- Takes 7.17 Nm peak at 3,000 rpm from a motor shaft into a planetary gearbox. Distances run from the motor's mounting face toward the gears.
- Motor shaft: 19 h6, ends at 35; its round-nosed 6 mm key lies from 7 to 32 and stands 12 from the axis. It is pushed in blind and must come out again.
- A clamp ring, 28 bore, sits from 9 to 21. Its 2 mm pin must find a hold here, so that it can't creep round.
- Bearing 30 x 55 x 13, from 24.5 to 37.5, with a circlip on the motor's side.
- Three planets: 36 teeth, module 0.6, 20 degrees, centres 18 from the axis, from 55 to 71. The ratio asks for 24 teeth here.
- From 41.5 on, this part runs inside a 17 mm bore.
- Gear teeth can't be ground. 3,000 a year.

Hub and gear are one piece, which leaves no joint between them to add play. The steel is 16MnCr5, turned and hobbed, with the teeth case-hardened and only the seat and bore ground.

The bore is 19.02 mm, so the motor slides in. Slits 2.2 mm wide on two sides, up to 20.5, let the clamp ring close the sleeve, and the ring's pin stands in one of them. The keyway is 6.05 mm wide with a countersunk mouth, which guides the unseen key. A groove beyond the bore gives the slotting tool's chips room.

The gear's tip circle is 15.6 mm, which clears the 17 mm bore by 0.7 mm all round. The neck is 12.4 mm, below the 12.9 mm root circle, and the shoulder falls away in a cone, so the hob can run out. At peak the neck sees 19 MPa in torsion. The teeth overlap the planets by 0.5 mm at each end.

CAD program (CadQuery, mm):

```python
"""Sun shaft."""

from math import acos, cos, degrees, hypot, pi, radians, sin, tan
import cadquery as cq

LEAD = 0.5  # lead-in of seats and spigots
EDGE = 0.3  # broken edge
FIT = 0.03  # play of a slip fit, taken off the shaft
INPUT_BEARING = (30, 55, 13)  # bore, outside, width
INPUT_JOURNAL = INPUT_BEARING[0] + 0.01  # ground to k5
INPUT_SHAFT_CLIP = (28.6, 35, 1.5)
CLIP_PLAY = 0.1
PIN_SLOT = 2.2
SHAFT_D = 19
SHAFT_END = 35
KEY = 6
MODULE = 0.6
SUN_TEETH = 24
FACE = 16
BACKLASH = 0.015
SUN_ROOT = 0.2  # the radius that the hob leaves
GEARS_AT = 55
INPUT_BEARING_AT = 24.5
INPUT_SHOULDER = INPUT_BEARING_AT + INPUT_BEARING[2]
SLEEVE_AT, SLEEVE_D, SLEEVE_SLIT, SLIT_END, SUN_DRILL, SUN_FLOOR, HUB_KEYWAY = 6, 28, PIN_SLOT, 20.5, 18, 38, 2.8
SUN_KEYWAY, KEYWAY_FUNNEL = KEY + 0.05, (9.3, 8)  # a D10 sliding fit; radius and size of the countersink at its mouth
COLLAR_AT = 9
COLLAR_WIDTH = 12


def polar(radius, angle):
    return radius * cos(radians(angle)), radius * sin(radians(angle))


SUN_TIP, SUN_NECK, SUN_END = MODULE * (SUN_TEETH + 2), 12.4, GEARS_AT + FACE + 0.5
SUN_TEETH_AT, SUN_BACK = GEARS_AT - 0.5, INPUT_SHOULDER + 3
COLLAR_END = COLLAR_AT + COLLAR_WIDTH
CHIP_ROOM = (25.2, SHAFT_END + 0.2, SHAFT_END + 2.2)

# outlines as (diameter, height)
SUN_HUB = [
    (SLEEVE_D - FIT - 2 * LEAD, SLEEVE_AT),
    (SLEEVE_D - FIT, SLEEVE_AT + LEAD),
    (SLEEVE_D - FIT, COLLAR_END),
    (INPUT_JOURNAL - 2 * EDGE, COLLAR_END),
    (INPUT_JOURNAL, COLLAR_END + EDGE),
    (INPUT_JOURNAL, INPUT_SHOULDER),
    (34, INPUT_SHOULDER),
]
SUN_GEAR = [
    (34, INPUT_SHOULDER + 0.5),
    (24.5, SUN_BACK),  # the cone clears the hob
    (SUN_NECK, SUN_BACK),
    (SUN_NECK, SUN_TEETH_AT),
    (SUN_TIP, SUN_TEETH_AT),
    (SUN_TIP, SUN_END - EDGE),
    (SUN_TIP - 2 * EDGE, SUN_END),
]
SUN_BORE = [
    (SHAFT_D + 0.02 + 2 * LEAD, SLEEVE_AT),
    (SHAFT_D + 0.02, SLEEVE_AT + LEAD),
    (SHAFT_D + 0.02, CHIP_ROOM[1]),
    (CHIP_ROOM[0], CHIP_ROOM[1]),
    (CHIP_ROOM[0], CHIP_ROOM[2]),
    (SUN_DRILL, CHIP_ROOM[2]),
    (SUN_DRILL, SUN_FLOOR),
]
SUN_GROOVES = [
    (INPUT_SHAFT_CLIP[0], INPUT_BEARING[0], INPUT_BEARING_AT - INPUT_SHAFT_CLIP[2] - CLIP_PLAY, INPUT_BEARING_AT),
    (29.4, INPUT_BEARING[0], INPUT_SHOULDER - 1.6, INPUT_SHOULDER),
]


def turned(outline):
    """The solid that an outline encloses with the Z axis."""
    points = [(0, outline[0][1]), *[(d / 2, z) for d, z in outline], (0, outline[-1][1])]
    return cq.Workplane("XZ").polyline(points).close().revolve(360, (0, 0), (0, 1))


def flank(module, teeth, inner, outer, thinning, steps=4):
    """(radius, half the tooth's angle) along a 20 degree involute."""
    pitch, pressure = module * teeth / 2, radians(20)
    base, involute = pitch * cos(pressure), lambda a: tan(a) - a
    start = max(base, inner)
    radii = [start + (outer - start) * (k / steps) ** 1.5 for k in range(steps + 1)]
    return [(r, degrees(pi / 2 / teeth - thinning / 2 / pitch + involute(pressure) - involute(acos(base / r)))) for r in radii]


def tooth_gap(module, teeth, thinning, z, length, root_round):
    """One gap of an outside gear from height z up; a tooth stands on +x."""
    pitch, middle = module * teeth / 2, 180 / teeth
    root = pitch - 1.25 * module
    side = [(r, 180 / teeth - a) for r, a in flank(module, teeth, root, pitch + 1.1 * module, thinning)]
    right = [polar(r, middle - a) for r, a in side]
    left = [polar(r, middle + a) for r, a in side]
    root_angle = side[0][1]
    return (
        cq.Workplane("XY", origin=(0, 0, z))
        .moveTo(*polar(root, middle - root_angle))
        .lineTo(*right[0])
        .spline(right[1:], includeCurrent=True)
        .threePointArc(polar(side[-1][0], middle), left[-1])
        .spline(left[-2::-1], includeCurrent=True)
        .lineTo(*polar(root, middle + root_angle))
        .threePointArc(polar(root, middle), polar(root, middle - root_angle))
        .close()
        .extrude(length)
        .edges("|Z")
        .filter(lambda e: hypot(e.Center().x, e.Center().y) < root + 0.01)
        .fillet(root_round)
    )


sun = turned(SUN_HUB + SUN_GEAR).cut(turned(SUN_BORE))

for floor, mouth, z0, z1 in SUN_GROOVES:
    groove = (
        cq.Workplane("XY", origin=(0, 0, z0))
        .circle((mouth + 0.1) / 2)
        .circle(floor / 2)
        .extrude(z1 - z0)
    )
    sun = sun.cut(groove)

keyway = cq.Workplane("XY").box(
    SHAFT_D / 2 + HUB_KEYWAY, SUN_KEYWAY, CHIP_ROOM[1] + 1, centered=(False, True, False)
)
funnel = cq.Solid.makeCone(
    KEYWAY_FUNNEL[1] / 2, 0, KEYWAY_FUNNEL[1] / 2, cq.Vector(KEYWAY_FUNNEL[0], 0, SLEEVE_AT), cq.Vector(0, 0, 1)
)
slit = cq.Workplane("XY").box(SLEEVE_SLIT, 2 * SLEEVE_D, SLIT_END, centered=(True, True, False))
sun = sun.cut(keyway).cut(cq.Workplane(obj=funnel)).cut(slit)

gap = tooth_gap(MODULE, SUN_TEETH, BACKLASH, SUN_TEETH_AT - 1, FACE + 3, SUN_ROOT).val()
gaps = cq.Workplane("XY").polarArray(0, 0, 360, SUN_TEETH).eachpoint(lambda loc: gap.moved(loc))

result = sun.cut(gaps)
```
